In a robot joint's holding brake, a sprung pin drops beside the motor shaft and must catch this piece. The piece turns on a 28 mm shaft between two bronze washers of 36 mm, which a spring presses on it, so that it slips at 2 N m and takes up the shock. The pin stands 30 mm from the axis; its stem is 4 mm thick, in a guide of 4.3, and its collar 7 mm. From the lower washer's top face, the collar's underside moves between 0 and 2.3 mm, and when lifted must run clear. The motor turns 100 times as fast as the joint, which may sag by 0.6 degrees at most before the brake catches. Three joints per robot make 360 a year.

Sag sets the number of points: six points are 60 degrees apart, which is 0.6 degrees at the joint.

The points end at a radius of 27.55 mm. The pin's stem starts at 28 mm and passes them, while the collar starts at 26.5 mm and catches on 1 mm of each point. Between the points the edge falls back to 21 mm, so the collar has room to drop.

At 1.9 mm thick the star leaves 0.4 mm under the lifted collar. The bore is 28.2 mm, free on the shaft, so only the washers drive it.

Slipping at 2 N m puts about 76 N on a point 6 mm wide. With a lever of 6 mm that is 40 MPa in bending; hardness matters more, for the small contact and for the rubbing washers. So the star is laser cut from hardened spring steel strip, tumbled and blackened, with no heat treatment afterwards to warp it.

CAD program (CadQuery, mm):

```python
"""Large brake star. z runs from the joint's moving seam up to its cap; the lower washer's top face, on which the star lies, is at z = 95.91."""

import cadquery as cq

THIN = 1.9
BEARING_W = 7
WASHER = 0.91  # bronze on hardened strip, friction 0.2
GUIDE = 4.3

root, pin = 21, 30
tail = 28
bearing_z = 86
# the stack behind the motor
cup_end = bearing_z + BEARING_W + 2
star_z = cup_end + WASHER


def star():
    """Free on the shaft, and held only by the friction washers; its points pass the brake pin's stem and meet its collar."""
    tip = pin - GUIDE / 2 - 0.3
    plane = cq.Workplane("XY", origin=(0, 0, star_z))
    body = plane.circle(root).extrude(THIN)
    bar = plane.rect(2 * tip + 2, 6).extrude(THIN)
    for angle in (30, 90, 150):
        body = body.union(bar.rotate((0, 0, 0), (0, 0, 1), angle))
    return body.intersect(plane.circle(tip).circle(tail / 2 + 0.1).extrude(THIN))


result = star()
```
